- The fixed core of a drone's outrunner motor: carries stator and bearings, and passes the lift to the arm.
- Datum: mounting face and rotor axis, in mm.
- It stands on a lid 62 wide (Y ±31). Four M4 screws come up at (±18, ±25.5) and reach 5.5 above the face. A locating ring, 23.8 across, stands 4 up in the centre.
- Bearings 12 x 24 x 6 at heights 5 to 11 and 22 to 28. The upper one's outer ring takes the lift upward; a 15 mm hub comes down to its inner ring.
- Stator: 34 bore, heights 9.5 to 25.5, bonded on. Its coils hang down to 7, between radii 28 and 45.
- A 23.9 mm plug passes at X -32 and must be held in line.
- The magnet ring, 100.8 inside, turns from height 3 upward. Above the core, the rotor's cap begins at 30.2.
- 216 N lift, 8 N m torque. Cooling air must enter from below.
- 6,000 a year.

Bearings and stator must run true to each other, so I turn the base from 6061 bar and then drill and tap it.

One 24 mm bore takes both bearings and fits over the locating ring. It ends in a shoulder at height 28 with a 21 mm opening, which lets the 15 mm hub through. The lift presses the upper bearing against this shoulder: 216 N on 106 mm² is 2 MPa.

Outside, a 33.96 mm seat carries the stator, which rests on a step at 9.5 mm. The wall between bearings and stator is 5 mm.

The screws need thread, so the middle is 6 mm thick out to 76 mm diameter, 1 mm below the coils. Beyond that the flange thins to 2 mm, so that its rim, 100 mm across, stays 1 mm below the magnet ring's lower edge.

Air enters by six 14 mm holes, three on each side at 40.5 mm radius, where the flange stands out beside the lid. The lid's edge covers 1 mm of the four outer holes, 3% of their area. The plug's hole is reamed to 24 mm and clocks the stator.

CAD program (build123d, mm):

```python
"""Motor base. The mounting face lies at Z = 38, so heights above that face are Z - 38."""

from math import cos, radians, sin
from build123d import *

MOTOR_BOLTS = [(x, y) for x in (-18, 18) for y in (-25.5, 25.5)]
LID_TOP = 38
PHASE_X = -32
PHASE_HOLE_D = 24
STATOR_BORE = 34
STACK_FROM = 47.5
BEARING_D = 24
BEARING_WIDTH = 6
BEARING_Z = (43, 60)
BASE_D, BASE_PAD_D, BASE_PAD_TOP = 100, 76, 44
BASE_TOP, BASE_VENT_D = 67.5, 14
BASE_VENT_R, BASE_VENT_ANGLES = 40.5, (66, 90, 114)  # on both sides; the lid's edge covers 1 mm of the outer holes
BEARING_TOP = BEARING_Z[1] + BEARING_WIDTH
OUTER_SPACER = (23.9, 21)
BASE_PROFILE = [(BASE_D / 2, LID_TOP), (BASE_D / 2, LID_TOP + 2), (BASE_PAD_D / 2, LID_TOP + 2), (BASE_PAD_D / 2, BASE_PAD_TOP),
                (STATOR_BORE / 2 + 2, BASE_PAD_TOP), (STATOR_BORE / 2 + 2, STACK_FROM), (STATOR_BORE / 2 - 0.02, STACK_FROM),
                (STATOR_BORE / 2 - 0.02, BASE_TOP - 0.8), (STATOR_BORE / 2 - 0.82, BASE_TOP)]
BASE_BORE = [(BEARING_D / 2 + 0.5, LID_TOP), (BEARING_D / 2, LID_TOP + 0.5), (BEARING_D / 2, BEARING_TOP), (OUTER_SPACER[1] / 2, BEARING_TOP),
             (OUTER_SPACER[1] / 2, BASE_TOP)]


def spun(profile, axis=Axis.Z):
    """A solid of revolution: (radius, z) points about Z, or (x, radius) points about X."""
    with BuildPart() as solid:
        with BuildSketch(Plane.XZ if axis == Axis.Z else Plane.XY):
            Polygon(*profile, align=None)
        revolve(axis=axis)
    return solid.part


def rod(d, start, end, end_d=None):
    """A cylinder or cone between two points."""
    start, end = Vector(start), Vector(end)
    plane, length = Plane(start, z_dir=end - start), (end - start).length
    return Solid.make_cone(d / 2, end_d / 2, length, plane) if end_d and end_d != d else Solid.make_cylinder(d / 2, length, plane)


def mirrored(points):
    return [(p[0], side * p[1], *p[2:]) for p in points for side in (1, -1)]


BASE_VENTS = mirrored([(BASE_VENT_R * cos(radians(a)), BASE_VENT_R * sin(radians(a))) for a in BASE_VENT_ANGLES])

with BuildPart() as base:
    add(spun(BASE_PROFILE + BASE_BORE[::-1]))
    holes = [*((*p, 4) for p in MOTOR_BOLTS), *((*p, BASE_VENT_D) for p in BASE_VENTS), (PHASE_X, 0, PHASE_HOLE_D)]
    add([rod(d, (x, y, LID_TOP), (x, y, STACK_FROM)) for x, y, d in holes], mode=Mode.SUBTRACT)

result = base.part
```
